- Wheel axle of a toy robot's foot. Each of two feet has one driven and one free axle, which should be the same piece: 800,000 a year.
- Datum: x from the middle of the axle, mm.
- Bearings: plain 2.15 holes in a nylon gearbox, outer faces at x ±12.6. The axle is put in from one side.
- Wheels: 5.5 wide, bore 1.58 with a 0.3 x 45° chamfer at each end, pressed on from both ends; inner faces must stop at x ±12.8.
- Gear, on the driven axle only: bore 1.97, pressed on from +x, its hub to stop at x 1.1.
- Torque: up to 50 mN m. One wheel may carry the whole robot, 3.8 N.
- Indoor air and damp hands.

At 800,000 a year, heading from 2 mm wire beats turning, since the collar is upset from the wire and nothing is cut away. C10C is soft enough for that, and nickel plating keeps off rust.

The ends are reduced to 1.6, so that even after knurling they pass through gear and bearings. A short cone at each step, ending at x ±13.1, meets the chamfer in the wheel's bore and stops it. A collar 2.8 across and 0.8 wide ends at x 1.1 and stops the gear. The free axle carries the collar and the gear's knurl idle, which costs less than a second part. The length is 37, and both tips are chamfered to lead the wheels on.

Straight knurls carry the torque, since plain press fits slacken as the plastic creeps. They are 0.2 larger than the shaft: 1.8 across under the wheels, from x ±13.5 to ±18, and 2.2 across under the gear, from x 2 to 6. Each has 12 ridges, 0.1 high. If one wheel took all the torque, they would press on its plastic at 50 / (12 x 0.1 x 4.5 x 0.85) = 11 MPa.

If one wheel took all the torque, the thin end would see 50 / 0.80 = 62 MPa in shear. The robot's weight, 2.45 out from the step, bends the same section at 23 MPa.

The model, in CadQuery:

```python
"""Axle, drawn along z: the brief's x is z here, from the same middle and with the same sign."""

import cadquery as cq

GEAR_T = 2
AXLE_GEAR_T = 2.2
GEAR_STEP = 2.3
SHAFT_R = 1
AXLE_L = 37
AXLE_CHAMFER = 0.3
AXLE_END_R, AXLE_COLLAR, AXLE_HUB = 0.8, (1.4, 0.8), 3  # the knurled ends pass through gear and bearings; the gear's hub stops on a collar
KNURL_H, KNURL_RIDGES = 0.1, 12
KNURLS = [(AXLE_END_R, -18, -13.5), (SHAFT_R, 2, 6), (AXLE_END_R, 13.5, 18)]  # radius of the shaft, start and end
FIRST_GEAR_X = 11.2
WHEEL_X = 12.8

GEAR_X = [FIRST_GEAR_X - k * GEAR_STEP for k in (3, 2, 1, 0)]  # the inner faces of the large wheels
AXLE_GEAR_X = GEAR_X[0] + GEAR_T - AXLE_GEAR_T


def axle_profile():
    """A cone at each thinner end stops the wheel."""
    end, step, stop = AXLE_L / 2, WHEEL_X + AXLE_CHAMFER, AXLE_GEAR_X - AXLE_HUB
    radius, width = AXLE_COLLAR
    half = [(SHAFT_R, step - SHAFT_R + AXLE_END_R), (AXLE_END_R, step), (AXLE_END_R, end - AXLE_CHAMFER), (AXLE_END_R - AXLE_CHAMFER, end),
            (0, end)]
    return [*((r, -z) for r, z in half[::-1]), (SHAFT_R, stop - width), (radius, stop - width), (radius, stop), (SHAFT_R, stop), *half]


axle = cq.Workplane("XZ").polyline(axle_profile()).close().revolve(360, (0, 0, 0), (0, 1, 0))

for radius, start, end in KNURLS:  # straight ridges, rooted in the shaft
    ridge = (
        cq.Workplane("XY")
        .polyline([(KNURL_H, 0), (-KNURL_H / 2, 1.5 * KNURL_H), (-KNURL_H / 2, -1.5 * KNURL_H)])
        .close()
        .extrude(end - start)
        .val()
    )
    ridges = (
        cq.Workplane("XY", origin=(0, 0, start))
        .polarArray(radius, 0, 360, KNURL_RIDGES)
        .eachpoint(lambda loc: ridge.moved(loc), True)
    )
    axle = axle.union(ridges)

result = axle
```
